This panel covers the front of a hand-held pipette's handle and carries its screen and keys; 3,000 are needed a year, wiped with 70% ethanol and pressed with about 3 N at the keys. Heights count from the lower of two pairs of seats in the handle, which stand 58 mm apart in height, at x = ±12.5 and 11.9 mm forward of the handle's split plane; the handle's own front lies 17.5 mm forward. The panel holds a 24 x 18 x 0.5 mm clear window at height 72.5 with 22.4 x 16.4 mm of a 26 x 21.5 x 2.2 mm display showing behind it, two 28 x 7 mm rocking keys at 44.2 and 51.4 on one 1.5 x 18 mm pin (19.8 mm forward, starting at 39.3, with two pegs of the handle against its rear at 39.7 and 56.5), and a 29.2 x 9.2 mm push key at 33.3, and it lets through a 5 mm square stem that slides down 6.4 mm from 13.5, whose button runs 19.6 mm forward.

The panel has to place a screen, three keys and a sliding stem on a curved handle, so I mould it in PC as a shell with 1.4 mm walls. Its face steps with what lies behind: 19.4 mm forward at the button's track, which leaves 0.2 mm under the button, 23 mm at the keys to make room for their pin, and 21.6 mm at the screen.

Both rocking keys share one opening of 28.4 x 14.6 mm, and the push key has its own, each with 0.2 mm around. The stem's slot is 11.8 mm high: 5 for the stem, 6.4 for travel and 0.2 at each end. The window lies in a rebate 0.5 mm deep, so it ends flush.

Four 4.6 mm bosses reach back to the seats and take tapping screws from inside, so none shows. The pin drops into a groove that is open to the rear, and the handle's two pegs keep it there.

The model, in CadQuery:

```python
"""Fascia. The lower seats' height is z = 187, the handle's split plane is y = 0, and the front looks to -y."""

from math import cos, pi, radians, sin, tan
import cadquery as cq

SIDES = (-1, 1)
WALL, DRAFT, RIB_DRAFT, PLAY = 1.4, 1, 0.6, 0.2
PILOT = 1.8
BOSS = 4.6
SHELL_Z, SHELL_TOP, ROOF_R, SHOULDER_R = 114.5, 275.5, 43, 4
HANDLE = [(112, 17.1, 17.1, 2), (145, 18.6, 17.5, 2.3), (178, 20.8, 17.5, 2.7), (211, 23, 17.5, 3), (244, 24, 17.5, 3.2), (277, 22.8, 17.5, 3.2)]
FASCIA_Z, FASCIA_TOP = 172.5, 277.8
FASCIA = [(170, 17.9, 24, 3), (197, 18.4, 24, 3.6), (224, 18.7, 24, 6), (251, 18.7, 24, 6), (279, 18.5, 24, 6)]
TRACK_Y, PLINTH_Y, SCREEN_Y = -19.4, -23, -21.6
PROFILE = [(TRACK_Y, 165), (TRACK_Y, 207.5), (PLINTH_Y, 211.5), (PLINTH_Y, 244), (SCREEN_Y, 247.5), (SCREEN_Y, 285)]
FASCIA_SCREWS, FASCIA_SEAT_Y = ((12.5, 187), (12.5, 245)), -10.5
SCREEN_W, SCREEN_H, SCREEN_Z, WINDOW_T, WINDOW_LAP, WINDOW_R = 22.4, 16.4, 259.5, 0.5, 0.8, 1
ROCKER_KEY, ROCKER_KEY_Z, RUN_KEY, RUN_KEY_Z = (28, 7), (231.2, 238.4), (29.2, 9.2), 220.3
KEY_PIN_D = 1.5
KEY_PIN_L = 18
KEY_PIN_Y = -19.8
KEY_PIN_Z = 226.3
PUSH, STEM_W, STEM_Z = 6.4, 5, 200.5


def lean(length, angle=RIB_DRAFT):
    return abs(length) * tan(radians(angle))


def pair(*places):
    return [(s * x, z) for x, z in places for s in SIDES]


def at_y(y, z=0):
    """A workplane with x to the right and z up; it extrudes toward the front."""
    return cq.Workplane("XZ", origin=(0, y, z))


def rib(width, z0, z1, y0, y1, draft=RIB_DRAFT):
    """A drafted block along y that has its sizes at y0."""
    return at_y(y0, (z0 + z1) / 2).rect(width, z1 - z0).extrude(y0 - y1, taper=draft)


def pegs(places, d, tip, root, draft=RIB_DRAFT):
    """Drafted bosses or holes along y at each (x, z), d across at the tip."""
    return cq.Compound.makeCompound([
        cq.Solid.makeCone(
            d / 2, d / 2 + lean(root - tip, draft), abs(root - tip),
            cq.Vector(x, tip, z), cq.Vector(0, root - tip, 0),
        )
        for x, z in places
    ])


def opening(width, height, z, y, depth, radius=0):
    """A block for a cutout from y toward the front, with rounded corners."""
    block = at_y(y, z).rect(width, height).extrude(depth)
    return block.edges("|Y").fillet(radius) if radius else block


def half_section(z, half, depth, n):
    """The front half of a superellipse, leaning in from the parting plane."""
    points = []
    for k in range(13):
        c, s = cos(k * pi / 12), abs(sin(k * pi / 12))
        r = (abs(c) ** n + s ** n) ** (-1 / n)
        points.append(cq.Vector(r * c * (half - lean(depth * r * s, DRAFT)), -depth * r * s, z))
    ways = [cq.Vector(-lean(1, DRAFT), s, 0) * (depth * pi / 12) for s in SIDES]
    curve = cq.Edge.makeSpline(points, tangents=ways, parameters=list(range(13)), scale=False)
    return cq.Wire.assembleEdges([curve, cq.Edge.makeLine(points[-1], points[0])])


def loft(sections, inset):
    wires = [half_section(z, half - inset, depth - inset, n) for z, half, depth, n in sections]
    return cq.Workplane(obj=cq.Solid.makeLoft(wires))


def handle_body(inset=0):
    r, z = ROOF_R - inset, SHELL_TOP - ROOF_R
    outline = (
        at_y(0)
        .moveTo(-r, SHELL_Z + inset)
        .lineTo(r, SHELL_Z + inset)
        .lineTo(r, z)
        .threePointArc((0, z + r), (-r, z))
        .close()
        .extrude(25, taper=RIB_DRAFT)
    )
    return (
        loft(HANDLE, inset)
        .intersect(outline)
        .edges()
        .filter(lambda e: e.BoundingBox().zmin > SCREEN_Z and e.BoundingBox().ymin < -1)
        .fillet(SHOULDER_R - inset)
    )


def fascia_body(inset=0):
    outline = (
        at_y(0, (FASCIA_Z + FASCIA_TOP) / 2)
        .slot2D(FASCIA_TOP - FASCIA_Z - 2 * inset, 2 * (ROOF_R + FASCIA_TOP - SHELL_TOP - inset), 90)
        .extrude(25, taper=DRAFT)
    )
    side = (
        cq.Workplane("YZ", origin=(-25, 0, 0))
        .polyline([(5, PROFILE[0][1]), (5, PROFILE[-1][1]), *PROFILE[::-1]])
        .close()
    )
    if inset:
        side = side.offset2D(-inset, "intersection")
    side = (
        side.extrude(50)
        .edges("|X")
        .filter(lambda e: FASCIA_Z < e.Center().z < FASCIA_TOP)
        .fillet(2)
    )
    return loft(FASCIA, inset).intersect(outline).intersect(side)


bosses, seat = pair(*FASCIA_SCREWS), KEY_PIN_Y + KEY_PIN_D / 2
low, high = ROCKER_KEY_Z[0] - ROCKER_KEY[1] / 2 - PLAY, ROCKER_KEY_Z[1] + ROCKER_KEY[1] / 2 + PLAY
fascia = (
    fascia_body()
    .cut(fascia_body(WALL))
    .cut(handle_body(-0.1))
    .union(pegs(bosses[:2], BOSS, FASCIA_SEAT_Y - WALL, TRACK_Y + 1))
    .union(pegs(bosses[2:], BOSS, FASCIA_SEAT_Y - WALL, PLINTH_Y + WALL - 0.05))
    .cut(pegs(bosses[:2], PILOT, TRACK_Y + 1.4, FASCIA_SEAT_Y - WALL))
    .cut(pegs(bosses[2:], PILOT, SCREEN_Y + 1.4, FASCIA_SEAT_Y - WALL))
    # seats of the key pin
    .union(rib(4.4, KEY_PIN_Z - 2, KEY_PIN_Z + KEY_PIN_L + 1.2, seat, PLINTH_Y + 1, draft=-DRAFT))
    .cut(rib(KEY_PIN_D + 0.1, KEY_PIN_Z - 0.1, KEY_PIN_Z + KEY_PIN_L + 0.1, seat, seat - KEY_PIN_D))
    # keys, screen and stem
    .cut(opening(ROCKER_KEY[0] + 2 * PLAY, high - low, (low + high) / 2, -15, 10, 0.7))
    .cut(opening(RUN_KEY[0] + 2 * PLAY, RUN_KEY[1] + 2 * PLAY, RUN_KEY_Z, -15, 10, 1.2))
    .cut(opening(SCREEN_W, SCREEN_H, SCREEN_Z, -15, 10))
    .cut(opening(STEM_W + 3 * PLAY, STEM_W + PUSH + 2 * PLAY, STEM_Z - PUSH / 2, -15, 10))
    # window
    .cut(opening(
        SCREEN_W + 2 * WINDOW_LAP + PLAY, SCREEN_H + 2 * WINDOW_LAP + PLAY,
        SCREEN_Z, SCREEN_Y + WINDOW_T, 2, WINDOW_R,
    ))
)

result = fascia
```
